Front housing of a 200 W servo motor. It bolts the motor to a machine and carries the shaft's front bearing. Heights run back from the mounting face.

- Machine: 56.4 mm square flange; pilot 38.1 mm, 1.6 high, concentric with the bearing; four M5 screws on a 47.14 square, put in from the motor's side, M5 × 12 with 8.5 mm heads
- Shaft seal 30 × 7, from −1.4 to 5.6
- Bearing 28 × 8, from 8.3 to 16.3, located both ways, fitted from the flange side; right behind it turns a shaft collar of 15 mm diameter
- Stator face at 33: 60 across, flats 41 wide; M3 screws at (±17.5, ±26.5); 2.5 mm dowels at (27.2, 12.5) and (−27.2, −12.5)
- Stator corners block the M5 heads from behind
- Coil ends: 53.6 across, reaching forward to 27.7
- Load: 262 N across the bearing, 173 N outward
- About 90 °C, splash
- 5,000 a year

The M5 heads cannot pass the stator, so they need their own space. I leave a 19 mm waist between the 5 mm flange and the rear plate; a 17 mm long screw slips in from the corner. The waist is a cross with arms 28.8 mm wide.

At 5,000 a year I die-cast it in A380. The corner hollows are undercut along the axis, so four slides form them, and their floors fall outward by 1° for release. The inside is cored to walls of about 1.8 to 2.6 mm, thicker at the arms' corners. A 34 mm boss holds the bearing, tied to the wall by four ribs.

Pilot, face, seal bore and bearing seat are turned from the flange side in one chucking, which keeps them concentric. The bearing is bonded against a 24 mm shoulder, and a groove in front takes a retaining ring against the outward load. The coil room is 6.3 mm deep, 1 mm clear of the coils. The rear plate is drilled for the M3 threads and reamed for the dowels.

The part in FreeCAD (millimetres):

```python
"""Front bell."""

import FreeCAD as App
import Part
from FreeCAD import Vector
from math import acos, cos, hypot, pi, radians, sin, sqrt, tan

BODY = 60
BODY_FLAT = 41
LOBE_R = 3
RELIEF_R = 5
TIE_X, TIE_Y = 17.5, 26.5
DOWEL_D = 2.5
DOWEL_IN = 4.5
DOWEL_X, DOWEL_Y, DOWEL_REAMER = 27.2, 12.5, 2.48
STOCK = 0.5  # left on castings where they are machined
DRAFT = 1
CORE_DRAFT = 2
LEAD_IN = 0.4
COIL_ROOM_D = 55  # hollow round the coil ends
FLANGE, FLANGE_T, FLANGE_R = 56.4, 5, 3
MOUNT_PITCH, MOUNT_HOLE = 47.14, 5.3  # the holes clear M5 (ISO 273 fine) and No. 10 screws
PILOT_D, PILOT_H = 38.1, 1.6
WAIST_FLAT, WAIST_R, WAIST_TAPER = 28.8, 7, 1.2
WAIST_FROM, PLATE_AT = 7, 24
EDGE_R = 1
SEAM_W, SEAM_H = 0.6, 0.1  # where the die's slides meet, down the middle of each flat
FRONT_WALL, FRONT_FLOOR, FRONT_ROOM_DEPTH = 2.1, 3, 6.3
FRONT_BOSS_D, FRONT_BOSS_END, FRONT_RIB = 34, 19, 3
FRONT_SHOULDER_D = 24
SEAL_OD = 30
SEAL_W = 7
SEAL_AT = -1.4
FRONT_BEARING = (12, 28, 8, 17.1, 4.76)  # 6001: bore, outside, width, inner ring's outside, ball
FRONT_BEARING_AT = 8.3
FRONT_SEAT_PLAY = 0.02  # for the compound that bonds the outer ring against its shoulder
BORE_GROOVE_D = 29.4
BORE_GROOVE_W = 1.3
STATOR_AT = 33
ORIGIN = Vector(0, 0, 0)
Y = Vector(0, 1, 0)
Z = Vector(0, 0, 1)


def slope(angle):
    return tan(radians(angle))


def corners(x, y):
    return [(x, y), (-x, y), (-x, -y), (x, -y)]


TIES = corners(TIE_X, TIE_Y)
DOWELS = corners(DOWEL_X, DOWEL_Y)[::2]
MOUNTS = corners(MOUNT_PITCH / 2, MOUNT_PITCH / 2)


def profile(points, up=Y):
    """A flat face through the points, with its second axis along up; a third size rounds that corner."""
    at = [Vector(p[0], 0, 0) + up * p[1] for p in points]
    stops = []
    for i, p in enumerate(points):
        if len(p) > 2:
            a = (at[i - 1] - at[i]).normalize()
            b = (at[(i + 1) % len(at)] - at[i]).normalize()
            half = a.getAngle(b) / 2
            reach = p[2] / tan(half)
            middle = at[i] + (a + b).normalize() * (p[2] / sin(half) - p[2])
            stops.append([at[i] + a * reach, middle, at[i] + b * reach])
        else:
            stops.append([at[i]])
    edges = []
    for last, stop in zip(stops[-1:] + stops[:-1], stops):
        edges.append(Part.LineSegment(last[-1], stop[0]).toShape())
        if len(stop) == 3:
            edges.append(Part.Arc(*stop).toShape())
    return Part.Face(Part.Wire(edges))


def section(*points):
    """Half a section through the axis, from (radius, height) points; a third size rounds that corner."""
    return profile(points, Z)


def rounded_square(size, rounding):
    return profile([(x, y, rounding) for x, y in corners(size / 2, size / 2)])


def body_outline():
    """A square with its four corners relieved."""
    across, flat = BODY / 2, BODY_FLAT / 2
    quarter = [(across, flat, LOBE_R), (flat, flat, RELIEF_R), (flat, across, LOBE_R)]
    points = []
    for c, s in ((1, 0), (0, 1), (-1, 0), (0, -1)):
        points += [(c * x - s * y, s * x + c * y, r) for x, y, r in quarter]
    return profile(points)


def edges_at(shape, z):
    return [e for e in shape.Edges if all(abs(v.Z - z) < 1e-3 for v in e.Vertexes)]


def four_round(shape, start=0):
    """Four copies, evenly round the axis."""
    return [shape.rotated(ORIGIN, Z, start + 90 * i) for i in range(4)]


def dowel_hole():
    """The room of a reamed dowel hole with its lead-in, from z = 0 down."""
    r, pilot, floor = DOWEL_REAMER / 2, DOWEL_D / 2 - 0.05, DOWEL_IN + 1
    return section((0, 0), (r + 0.2, 0), (r, -0.2), (r, -DOWEL_IN - 0.3), (pilot, -DOWEL_IN - 0.3), (pilot, -floor),
                   (0, -floor - pilot * slope(20))).revolve(ORIGIN, Z, 360)


def waist_hollow():
    """One corner hollow of the waist; a slide forms it, so its floor falls outward."""
    size, hole = BODY, MOUNT_PITCH / 2
    middle = (WAIST_FLAT + size) / 2
    hollow = rounded_square(size, WAIST_R).translated(Vector(middle, middle, 0)).extrude(Z * STATOR_AT)
    below = Part.makeBox(4 * size, 4 * size, size, Vector(-2 * size, -2 * size, -size))
    below.Placement = App.Placement(Vector(hole, hole, FLANGE_T),
                                    App.Rotation(Z, Vector(slope(DRAFT), slope(DRAFT), sqrt(2))))
    hollow = hollow.cut(below)
    floor = min(hollow.Faces, key=lambda f: f.CenterOfMass.z)
    return hollow.makeFillet(EDGE_R, floor.Edges)


def front_plate():
    """The front bell's rear plate; its front face is drafted for the slides."""
    rise, end = BODY / 2 * slope(DRAFT), STATOR_AT + STOCK
    plate = body_outline().translated(Z * (PLATE_AT - 1)).extrude(Z * (end - PLATE_AT + 1))
    plate = plate.common(section((0, PLATE_AT - rise), (BODY, PLATE_AT + rise), (BODY, end), (0, end)).revolve(ORIGIN, Z, 360))
    plate = plate.removeSplitter()
    rim = [e for e in plate.Edges if all(hypot(v.X, v.Y) > BODY / 3 and v.Z < PLATE_AT + 1 for v in e.Vertexes)]
    return plate.makeFillet(EDGE_R, rim)


def slide_seam():
    """The hairline ridge down the middle of one flat of the waist."""
    fall = (PLATE_AT - WAIST_FROM) * slope(WAIST_TAPER)
    wires = []
    for z, x in ((EDGE_R, FLANGE / 2), (WAIST_FROM, FLANGE / 2), (PLATE_AT + 1, FLANGE / 2 - fall - slope(WAIST_TAPER))):
        a, b, c = Vector(x - SEAM_H, -SEAM_W, z), Vector(x + SEAM_H, 0, z), Vector(x - SEAM_H, SEAM_W, z)
        wires.append(Part.makePolygon([a, b, c, a]))
    return Part.makeLoft(wires, True, True)


def waist_room(inset):
    """The core's section in the waist: it follows the four hollows."""
    room_r, hollow_r, rounding = FLANGE / 2 - FRONT_WALL - inset, WAIST_R + FRONT_WALL + inset, 2.5 - inset
    hollow = Vector(WAIST_FLAT / 2 + WAIST_R, WAIST_FLAT / 2 + WAIST_R, 0)
    # The rounding touches the outer circle from inside and the hollow's circle from outside
    near, far = room_r - rounding, hollow.Length
    angle = pi / 4 - acos((near ** 2 + far ** 2 - (hollow_r + rounding) ** 2) / (2 * near * far))
    out = Vector(cos(angle), sin(angle), 0)
    centre = out * near
    toward = (hollow - centre).normalize()
    a, b, c = out * room_r, centre + (out + toward).normalize() * rounding, centre + toward * rounding
    a2, b2, c2 = [Vector(p.y, p.x, 0) for p in (a, b, c)]
    quarter = [(a, b, c), (c, hollow * (1 - hollow_r / far), c2), (c2, b2, a2), (a2, Vector(0, room_r, 0), Vector(-a.y, a.x, 0))]
    edges = []
    for i in range(4):
        turn = App.Rotation(Z, 90 * i)
        edges += [Part.Arc(*[turn.multVec(p) for p in arc]).toShape() for arc in quarter]
    return Part.Wire(edges)


def front_bell_casting():
    room_floor, room_r = STATOR_AT - FRONT_ROOM_DEPTH, COIL_ROOM_D / 2
    seal_end, bearing_end = SEAL_AT + SEAL_W, FRONT_BEARING_AT + FRONT_BEARING[2]
    nose, lean = -PILOT_H - STOCK, slope(CORE_DRAFT)

    # Flange and waist
    bell = rounded_square(FLANGE, FLANGE_R).translated(Z * -STOCK).extrude(Z * (WAIST_FROM + STOCK))
    bell = bell.makeChamfer(EDGE_R, edges_at(bell, -STOCK))
    narrowing = (PLATE_AT + 1 - WAIST_FROM) * slope(WAIST_TAPER)
    waist = Part.makeLoft([
        rounded_square(FLANGE, FLANGE_R).OuterWire.translated(Z * WAIST_FROM),
        rounded_square(FLANGE - 2 * narrowing, FLANGE_R - narrowing).OuterWire.translated(Z * (PLATE_AT + 1)),
    ], True, True)
    bell = bell.fuse(waist).removeSplitter()
    bell = bell.cut(four_round(waist_hollow())).removeSplitter()
    bell = bell.fuse(front_plate()).removeSplitter()
    bell = bell.fuse(four_round(slide_seam())).removeSplitter()
    pilot = section((0, nose), (PILOT_D / 2 + STOCK, nose), (PILOT_D / 2 + STOCK + 0.1, 0), (0, 0)).revolve(ORIGIN, Z, 360)
    bell = bell.fuse(pilot).removeSplitter()

    # Room for the coil ends, and the cored waist
    coil_room = section((0, room_floor), (room_r - 0.25, room_floor, 0.8), (room_r, STATOR_AT + STOCK),
                        (0, STATOR_AT + STOCK)).revolve(ORIGIN, Z, 360)
    bell = bell.cut(coil_room).removeSplitter()
    core = Part.makeLoft([waist_room((room_floor - z) * slope(1.3)).translated(Z * z) for z in (FRONT_FLOOR, room_floor)], True, True)
    bell = bell.cut(core).removeSplitter()
    bell = bell.makeFillet(EDGE_R, edges_at(bell, FRONT_FLOOR))

    # Bearing boss, tied to the wall by four ribs
    boss_r = FRONT_BOSS_D / 2
    boss = section((0, 0), (boss_r + 1.6, 0), (boss_r + 1.6, FRONT_FLOOR), (boss_r + 0.5, FRONT_FLOOR, EDGE_R),
                   (boss_r, FRONT_BOSS_END), (0, FRONT_BOSS_END)).revolve(ORIGIN, Z, 360)
    bell = bell.fuse(boss).removeSplitter()
    rib_h = FRONT_BOSS_END - 2
    wires = []
    for z, inset in ((1, 0), (1 + rib_h, rib_h * slope(DRAFT))):
        points = [Vector(boss_r + 2 + x, y, z) for x, y in corners(6 / 2 - inset, (FRONT_RIB + 0.6) / 2 - inset)]
        wires.append(Part.makePolygon(points + points[:1]))
    bell = bell.fuse(four_round(Part.makeLoft(wires, True, True), 45)).removeSplitter()

    # Cored bore
    seal_r, seat_r, neck_r = SEAL_OD / 2 - 0.3, FRONT_BEARING[1] / 2 - 0.3, FRONT_SHOULDER_D / 2 - 0.3
    cored = section((0, nose), (seal_r, nose), (seal_r - SEAL_W * lean, seal_end - STOCK), (seat_r, seal_end - STOCK),
                    (seat_r - (bearing_end - seal_end) * lean, bearing_end - STOCK), (neck_r, bearing_end - STOCK),
                    (neck_r - 0.15, FRONT_BOSS_END), (0, FRONT_BOSS_END)).revolve(ORIGIN, Z, 360)
    return bell.cut(cored).removeSplitter()


def front_face_profile():
    """The pilot and the mounting face, from the bore outward."""
    r = PILOT_D / 2
    return [(r - 0.3, -PILOT_H), (r, -PILOT_H + 0.3), (r, 0), (FLANGE * 0.72, 0)]


def front_bore_profile():
    """The seats of the seal and the front bearing, from the mouth inward."""
    seal_r, seat_r, neck_r = SEAL_OD / 2, (FRONT_BEARING[1] + FRONT_SEAT_PLAY) / 2, FRONT_SHOULDER_D / 2
    seal_end, bearing_end = SEAL_AT + SEAL_W, FRONT_BEARING_AT + FRONT_BEARING[2]
    return [(seal_r + LEAD_IN, -PILOT_H), (seal_r, -PILOT_H + LEAD_IN), (seal_r, seal_end), (seat_r + 0.3, seal_end), (seat_r, seal_end + 0.3),
            (seat_r, bearing_end), (neck_r, bearing_end), (neck_r, FRONT_BOSS_END + 1)]


face, bore = front_face_profile(), front_bore_profile()
groove_from = FRONT_BEARING_AT - BORE_GROOVE_W
bell = front_bell_casting()
bell = bell.cut(section((0, -5), (0, bore[-1][1]), *bore[::-1], *face, (face[-1][0], -5)).revolve(ORIGIN, Z, 360))
bell = bell.cut(Part.makeCylinder(BORE_GROOVE_D / 2, BORE_GROOVE_W, Vector(0, 0, groove_from)))
bell = bell.cut(Part.makeBox(2 * BODY, 2 * BODY, 10, Vector(-BODY, -BODY, STATOR_AT)))

holes = [Part.makeCylinder(MOUNT_HOLE / 2, FLANGE_T + 1, Vector(x, y, 0)) for x, y in MOUNTS]
holes += [Part.makeCylinder(3 / 2, STATOR_AT - PLATE_AT + 1, Vector(x, y, PLATE_AT - 1)) for x, y in TIES]  # M3
holes += [dowel_hole().translated(Vector(x, y, STATOR_AT)) for x, y in DOWELS]

result = bell.cut(holes).removeSplitter()
Part.show(result)
```
